The roof of an advertising robot has a shallow recess for a dark panel, under which two radio antennas stand. With x from the centre line and y forward, the recess is 2 mm deep and its floor has corners at (±90.3, −195.5), (±226.6, 168.1) and (±170.2, 240.5), rounded to 25.5 mm. The recess's sides rise from the floor at 25°, so it is wider at the top. Disinfecting gas leaves through an opening in that floor, 66 mm wide and 62 mm long, centred on y 150. It comes from a duct whose narrowest bore is 32 mm, and must get out without small objects falling in. The panel is wiped often and carries no load. Production is 300 a year.

Radio has to pass, which rules out metal. Smoked acrylic, 2 mm thick, is dark right through, so it needs no paint, and its top lies flush with the roof. The recess's sloping sides leave a groove round it, 4.8 mm wide at the top. Laser cutting leaves a clean edge on it and needs no tool. It also leaves stress in that edge, which alcohol wipes would craze, so the cut panel is annealed at 80 °C and cooled slowly before it is bonded.

The outline stays 0.5 mm inside the recess's floor all round, with 25 mm corners.

The gas leaves through 49 round holes of 5 mm, seven rows of seven at 8 mm pitch, centred on y 150. They span 53 mm each way, so all of them lie over the opening below. They keep pens and fingertips out, and stop any coin. Together they have 962 mm², against 804 mm² in the 32 mm bore, so they don't throttle the gas.

Three slots of the same width, 40, 56 and 40 mm long, would be quicker to cut, but a coin on edge could pass them, and no small objects may fall in. They would also have only 664 mm², which is 83 % of the bore.

There are no screw holes: with no load to carry, the panel is bonded into its recess.

CAD program (CadQuery, mm):

```python
"""Inlay. A dark window for the antennas, with a grid of round gas outlets that stop a coin."""

import cadquery as cq

INLAY = [(90, -195), (226, 168), (170, 240)]
INLAY_R = 25
INLAY_T = 2
VENT_Y, VENT_PITCH, VENT_HOLE, VENT_ROWS = 150, 8, 5, 7


def both(half):
    """A right half and its mirror image, anticlockwise."""
    return [*half, *[(-x, y) for x, y in reversed(half)]]


inlay = (
    cq.Workplane("XY")
    .polyline(both(INLAY))
    .close()
    .extrude(-INLAY_T)
    .edges("|Z")
    .fillet(INLAY_R)
    .faces(">Z")
    .workplane(origin=(0, VENT_Y, 0))
    .rarray(VENT_PITCH, VENT_PITCH, VENT_ROWS, VENT_ROWS)
    .hole(VENT_HOLE)
)

result = inlay
```
